On a helicopter's mast, a pair of jointed arms makes the swashplate's upper ring turn with the rotor while it slides and tilts. This part is the lower half of one arm. From its hinge axis as datum, the centre of the ring's ball lies 37.7 mm away. The bought ball end stops 15 mm short of the ball's centre, and an M3 stud sticks 7 mm out of it. The hinge is a brass bush of 4.94 mm diameter with 6.2 mm between its flange and the upper arm. The joint swings 32° each way, and the ring drags at the ball with up to 10 N along the hinge axis. Fifty are needed a year, for outdoor use.

The drag acts along the hinge axis, so it tries to twist the link off its bush: 10 × 37.7 = 377 N mm. The hinge should therefore be as wide as the bush allows. I make the link 6 mm thick, which leaves 0.2 mm of side play.

It is profiled from 6061 plate and anodised. The outline is a 4.5 mm radius round the hinge that tapers to about 6 mm at the ball end. The 5 mm bore is reamed to run on the bush. Beside it 4 mm of metal remains, with a section modulus of 4 × 6² / 6 = 24 mm³, so the drag causes only 16 MPa.

The flat end lies 22.7 mm from the hinge, where the ball end stops. Its M3 thread is 9 mm deep for 7 mm of stud, so the stud never bottoms before the ball end seats.

The part in build123d (millimetres):

```python
"""Follower link."""

import math
from collections import namedtuple
from build123d import *

SWASH_Z = 380
PITCH = {2: 0.4, 3: 0.5, 4: 0.7, 5: 0.8, 6: 1}
SWASH_UPPER_R = 23
FOLLOWER_Z, FOLLOWER_ARM, FOLLOWER_DROOP = 422, 25, 10
PIVOT_D = 5
PIVOT_W = 6
EYE_REACH = 15
X = Vector(1, 0, 0)
Z = Vector(0, 0, 1)
UP = (Align.CENTER, Align.CENTER, Align.MIN)
CUT = Mode.SUBTRACT


def polar(radius, angle, centre=(0, 0)):
    return (centre[0] + radius * math.cos(math.radians(angle)), centre[1] + radius * math.sin(math.radians(angle)))


def heading(a, b):
    return math.degrees(math.atan2(b[1] - a[1], b[0] - a[0]))


FOLLOWER_ELBOW = polar(FOLLOWER_ARM, -FOLLOWER_DROOP, (0, FOLLOWER_Z))
FOLLOWER_LINK = math.dist(FOLLOWER_ELBOW, (SWASH_UPPER_R, SWASH_Z))
Bore = namedtuple("Bore", "at along d depth kind")  # kind: drill, ream, tap (through), blind tap or insert


def bore(holes):
    """Holes; under a blind thread the tap drill goes two pitches further."""
    for hole in holes:
        with Locations(Plane(hole.at, z_dir=hole.along)):
            Cylinder(hole.d / 2, hole.depth, align=UP, mode=CUT)
            if hole.kind == "blind tap":
                Cylinder((hole.d - PITCH[hole.d]) / 2, hole.depth + 2 * PITCH[hole.d], align=UP, mode=CUT)


def lever(a, ra, b, rb):
    """Two circles and the tangents between them."""
    way, lean = heading(a, b), math.degrees(math.acos((ra - rb) / math.dist(a, b)))
    with BuildSketch() as outline:
        with BuildLine():
            ThreePointArc(polar(ra, way + lean, a), polar(ra, way + 180, a), polar(ra, way - lean, a))
            Line(polar(ra, way - lean, a), polar(rb, way - lean, b))
            ThreePointArc(polar(rb, way - lean, b), polar(rb, way, b), polar(rb, way + lean, b))
            Line(polar(rb, way + lean, b), polar(ra, way + lean, a))
        make_face()
    return outline.sketch


def cross_hole(z, radius, d, kind="drill"):
    return Bore((radius, 0, z), -X, d, 2 * radius, kind)


def stud_hole(length):
    """The thread for the stud of a ball end, in a link of this length."""
    return Bore((0, 0, length - EYE_REACH), -Z, 3, 9, "blind tap")


FOLLOWER_LINK_HOLES = [cross_hole(0, PIVOT_W / 2, PIVOT_D, "ream"), stud_hole(FOLLOWER_LINK)]

top = FOLLOWER_LINK - EYE_REACH
with BuildPart() as link:
    with BuildSketch(Plane.YZ):
        add(lever((0, 0), 4.5, (0, top + 1), 3))
        with Locations((0, top + 3)):
            Rectangle(8, 6, mode=CUT)
    extrude(amount=PIVOT_W / 2, both=True)
    bore(FOLLOWER_LINK_HOLES)

result = link.part
```
